A small child lifts a toy by this handle, then folds it flat on the roof for packing. Measure from the pivot axis, along x; z is up with the handle raised, and it folds toward +y. Sizes in mm.

- Pivot: a 2.5 steel pin. On each side a foot fits between a barrel ending at x ±17.8 and a lug starting at x ±24. The lugs run on to x ±31.2, and reach 3.3 above the axis and as far toward +y; the frame must clear them.
- Raised: a step at y −3.55, up to z 3.1, stops it.
- Folded 90°: it rests on a flat 3.5 below the axis, goes round an island of 11.8 radius, and stays within 44 of the axis and 70 along x.
- A sprung nib, radius 0.5, presses on the front foot from −y at axis height, x −23 to −18.4. It seats 2.6 from the axis and can retreat to 3.5. It must hold both positions.
- Pull: 90 N upward at the grip.
- Quantity: 100,000 a year.

The flat under the folded handle lies 3.5 mm below the axis, so the handle is 7 mm thick and rests level. It is ABS, moulded flat. A solid bar that thick would sink and cool slowly, so the back is cored to 2 mm walls with 1.2 mm ribs. The hollow faces down when folded.

The frame is 60 mm long, and its opening is 36 mm wide for small fingers. The grip is 13.2 mm deep in the direction of the pull: 90 N across 41.5 mm gives about 930 N·mm, or some 6 to 7 MPa.

The feet are 5.5 mm wide and rounded about the pin, so they turn inside the step. The front foot has two grooves for the nib. The one for the raised handle has 50 degree flanks. The folded one has a long ramp on one side, so that raising the handle lifts the nib out gradually. About 1.2 mm of plastic stays between grooves and bore.

CAD program (CadQuery, mm):

```python
"""Handle."""

from math import cos, hypot, radians, sin, sqrt, tan
import cadquery as cq

WALL = 1.6
DRAFT = 0.6  # degrees; upright walls lean by it
PLAY = 0.2  # between moulded pieces
BLEND = 0.4  # on small edges that show
OVER = 1  # how far a cut runs past the face that it opens
LEAD_IN = 0.3
EDGE_R = 0.8
PIN_D = 2.5
FAR_PLINTH_Z = 99.1
HANDLE_T, HANDLE_X, HANDLE_Z, HANDLE_R, HANDLE_EDGE_R = 7, 30, 140, 7, 2.5
GRIP_X, GRIP_Z, GRIP_R, HANDLE_STEP_Z = 18, 126.8, 6, 106.5
PIVOT_Z = FAR_PLINTH_Z + HANDLE_T / 2
FOOT_X = (GRIP_X, 23.5)
HANDLE_WALL = 2
HANDLE_RIBS_X, HANDLE_RIBS_Z, HANDLE_RIB_T = (-14, 0, 14), (115, 122, 129), 1.2
DETENT_R = 0.5
DETENT_SEAT = 2.6
DETENT_FLANKS = (50, 25)  # degrees, in the grooves for the raised and the folded handle
DETENT_RAMP = 60  # degrees of the foot over which the nib climbs out as the handle is raised


def slope(degrees):
    return tan(radians(degrees))


def polar(r, degrees):
    return r * cos(radians(degrees)), r * sin(radians(degrees))


def outline(y, half):
    """A square-cornered wire, mirrored about x = 0; a corner is (x, z), or (x, z, radius) if it is rounded."""
    corners = [*half, *((-x, *rest) for x, *rest in reversed(half))]
    wire = cq.Workplane("XZ", origin=(0, y, 0))
    for i, (x, z, *radius) in enumerate(corners):
        r = radius[0] if radius else 0
        ends = []
        for u, v, *_ in (corners[i - 1], corners[(i + 1) % len(corners)]):
            length = hypot(u - x, v - z)
            ends.append((x + r * (u - x) / length, z + r * (v - z) / length))
        start, end = ends
        wire = wire.lineTo(*start) if i else wire.moveTo(*start)
        if r:
            bulge = 1 - 1 / sqrt(2)
            middle = (
                x + bulge * (start[0] + end[0] - 2 * x),
                z + bulge * (start[1] + end[1] - 2 * z),
            )
            wire = wire.threePointArc(middle, end)
    return wire.close().val()


half, top, grip, step = HANDLE_T / 2, HANDLE_Z - PIVOT_Z, GRIP_Z - PIVOT_Z, HANDLE_STEP_Z - PIVOT_Z


def handle_outline(y):
    """About the pivot, which is the handle's origin."""
    lean = abs(y) * slope(DRAFT)
    return outline(y, [
        (GRIP_X + lean, grip + lean, GRIP_R + lean),
        (GRIP_X + lean, lean - half),
        (FOOT_X[1] - lean, lean - half),
        (FOOT_X[1] - lean, step + lean),
        (HANDLE_X - lean, step + lean, EDGE_R - lean),
        (HANDLE_X - lean, top - lean, HANDLE_R - lean),
    ])


def core_outline(y):
    lean = (half - y) * slope(DRAFT)
    inner, outer = GRIP_X + HANDLE_WALL + lean, HANDLE_X - HANDLE_WALL - lean
    return outline(y, [
        (inner, grip + HANDLE_WALL + lean, GRIP_R + HANDLE_WALL + lean),
        (inner, step + WALL + lean, EDGE_R - lean),
        (outer, step + WALL + lean, EDGE_R - lean),
        (outer, top - HANDLE_WALL - lean, HANDLE_R - HANDLE_WALL - lean),
    ])


def loft(*wires):
    return cq.Workplane(obj=cq.Solid.makeLoft(list(wires), True))


def detent_groove(folded):
    """Across the front foot: a vee toward -y for the raised handle, and one toward -z for the folded one.

    The nib sits on a spring finger that is rooted below it. Raising the handle drags the nib toward that root,
    so that side of the second vee is a long ramp.
    """
    flank, reach = DETENT_FLANKS[folded], 2 * WALL
    root = DETENT_SEAT + DETENT_R - DETENT_R / cos(radians(flank))
    mouth = root + reach * slope(flank)
    x = OVER - GRIP_X
    plane = cq.Plane(origin=(x, 0, 0), xDir=(0, 0, -1) if folded else (0, -1, 0), normal=(1, 0, 0))
    groove = cq.Workplane(plane).moveTo(root, 0)
    if folded:
        ramp = [polar(root + part * (half - root), -part * DETENT_RAMP) for part in (0.5, 1)]
        groove = groove.threePointArc(*ramp)
    return (
        groove.lineTo(mouth, -reach)
        .lineTo(mouth, reach)
        .close()
        .extrude(-HANDLE_T)
        .edges("|X")
        .edges(cq.selectors.NearestToPointSelector((x - HANDLE_T / 2, 0, 0)))
        .fillet(BLEND)
    )


def is_outer(edge):
    c = edge.Center()
    return c.z > step + OVER and (abs(c.x) > GRIP_X + 2 * WALL or c.z > grip + WALL)


def is_inner(edge):
    c = edge.Center()
    return abs(c.x) < GRIP_X + OVER and 0 < c.z < grip + OVER


def is_groove_mouth(edge):
    c = edge.Center()
    return -FOOT_X[1] < c.x < -FOOT_X[0] and c.y < half - OVER and hypot(c.y, c.z) > DETENT_SEAT + BLEND


handle = loft(handle_outline(0), handle_outline(-half)).union(loft(handle_outline(0), handle_outline(half)))
for end, outer_r in (("<Y", HANDLE_EDGE_R), (">Y", EDGE_R)):
    handle = handle.faces(end).edges().filter(is_outer).fillet(outer_r)
for end in ("<Y", ">Y"):
    handle = handle.faces(end).edges().filter(is_inner).fillet(EDGE_R - PLAY)

# The feet are round about the pin
feet = (
    cq.Workplane("YZ")
    .center(0, PLAY / 2)
    .rect(HANDLE_T, HANDLE_T - PLAY)
    .extrude(HANDLE_X, both=True)
    .edges("|X")
    .edges("<Z")
    .fillet(half - PLAY)
)
around_feet = (
    cq.Workplane("XY")
    .box(2 * HANDLE_X, 2 * HANDLE_T, HANDLE_T)
    .translate((0, 0, -HANDLE_T / 2))
    .cut(feet)
)
foot_bores = cq.Workplane("YZ").circle((PIN_D + PLAY) / 2).extrude(HANDLE_X, both=True)
handle = (
    handle.cut(around_feet)
    .cut(foot_bores)
    .cut(detent_groove(folded=False))
    .cut(detent_groove(folded=True))
)
handle = handle.edges("|X").filter(is_groove_mouth).fillet(LEAD_IN)

# Cored back with ribs
handle = handle.cut(loft(core_outline(half), core_outline(HANDLE_WALL - half)))
depth = HANDLE_WALL - half - PLAY, half - OVER
rib_plane = cq.Workplane("ZX", origin=(0, depth[0], 0))  # coordinates (z, x)
grip_ribs = (
    rib_plane.pushPoints([((grip + top) / 2, x) for x in HANDLE_RIBS_X])
    .rect(top - grip - 2 * OVER, HANDLE_RIB_T)
    .extrude(depth[1] - depth[0], taper=DRAFT)
)
leg_x = (GRIP_X + HANDLE_X) / 2
leg_ribs = (
    cq.Workplane("ZX", origin=(0, depth[0], 0))
    .pushPoints([(z - PIVOT_Z, x) for x in (-leg_x, leg_x) for z in HANDLE_RIBS_Z])
    .rect(HANDLE_RIB_T, HANDLE_X - GRIP_X - 2 * OVER)
    .extrude(depth[1] - depth[0], taper=DRAFT)
)

result = handle.union(grip_ribs).union(leg_ribs)
```
